Each of the robot's four hollow feet needs an adjustable support between its floor plate and a loose round pad. Take the pad's top as datum. The pad has a 16 mm hole through a 3.5 mm web; below that, a 22 mm recess holds a 20 × 3 mm washer on an M5 × 12 screw, so that the pad stays on when the robot is lifted. The floor plate is 20 mm thick and tapped M20. In the two rear feet a steel ballast stands on it, with a 24 mm bore over the tapped hole. The floor plate's underside is 38 mm above the datum at the lowest setting and must rise by 25 mm. A 10 mm lock nut sits under it. The pad must turn freely. A spanner comes in from the side, through an opening 110 mm wide that rises with the floor plate; at the lowest setting it starts 2 mm above the pad and ends at 36 mm. At impact one front foot carries up to 4 kN. Indoor use, 40 a year.

The support has to push, turn and still let the pad swivel, so I make one turned screw of C45 with a shoulder. A 15.7 mm spigot goes through the pad's 16 mm hole. It is 3.7 mm long, 0.2 mm more than the web, so the retaining washer tightens against the spigot and leaves the pad free. Its end is tapped M5, 12 mm deep.

The shoulder is milled to a hexagon 27 mm across and 14 mm high, low enough to leave the lock nut its own room in the opening. Under 4 kN it presses on the pad with about 10 MPa.

Above it a 16.4 mm neck gives the thread a clean start; 4 kN makes 19 MPa there. The M20 thread ends 86 mm above the pad. At the top setting the floor plate reaches 83 mm, so all 20 mm of its thread are still engaged.

CAD program (FreeCAD, mm):

```python
"""Levelling screw. About the shoulder that stands on the pad."""

import math
import FreeCAD as App
import Part
from FreeCAD import Vector

FOOT_SCREW = 20
FOOT_SCREW_L, FOOT_HEX, FOOT_HEX_H, FOOT_SPIGOT, PAD_WEB = 86, 27, 14, 16, 3.5  # the screw swivels in its pad, and levels by 25


def chamfered(points):
    """Corners (diameter, z, chamfer) of a turned section as (radius, z) points."""
    corners, out = [(c[0] / 2, c[1], c[2] if len(c) > 2 else 0) for c in points], []
    for k, (r, z, c) in enumerate(corners):
        for r2, z2, _ in (corners[k - 1], corners[(k + 1) % len(corners)]) if c else ():
            far = math.hypot(r2 - r, z2 - z)
            out.append((r + (r2 - r) * c / far, z + (z2 - z) * c / far))
        out += [] if c else [(r, z)]
    return out


def spun(section):
    points = [Vector(r, 0, z) for r, z in section]
    face = Part.Face(Part.makePolygon(points + points[:1]))
    return face.revolve(Vector(0, 0, 0), Vector(0, 0, 1), 360)


FOOT_END, FOOT_THREAD = -PAD_WEB - 0.2, (FOOT_HEX_H + 5, FOOT_SCREW_L)

screw = spun(chamfered([
    (0, FOOT_END), (FOOT_SPIGOT - 0.3, FOOT_END, 0.5), (FOOT_SPIGOT - 0.3, 0),
    (31, 0, 1.5), (31, FOOT_HEX_H, 1.5), (16.4, FOOT_HEX_H),
    (16.4, FOOT_THREAD[0]), (FOOT_SCREW, FOOT_THREAD[0]),
    (FOOT_SCREW, FOOT_SCREW_L, 1.5), (0, FOOT_SCREW_L),
]))

# Hexagon, with a corner on +x
corner = FOOT_HEX / 2 / math.cos(math.radians(30))
points = [Vector(corner * math.cos(math.radians(60 * k)), corner * math.sin(math.radians(60 * k)), 0) for k in range(6)]
hexagon = Part.Face(Part.makePolygon(points + points[:1])).extrude(Vector(0, 0, FOOT_HEX_H))
screw = screw.cut(Part.makeCylinder(17, FOOT_HEX_H).cut(hexagon))

# Blind M5 tapped hole, up from the end of the spigot
d, pitch, drill, depth = 5, 0.8, 4.2, 12
deep = depth + 2.5 * pitch
hole = spun([(0, 0), (d / 2, 0), (d / 2, depth), (drill / 2, depth), (drill / 2, deep), (0, deep + 0.3 * drill)])
result = screw.cut(hole.translated(Vector(0, 0, FOOT_END)))

Part.show(result)
```
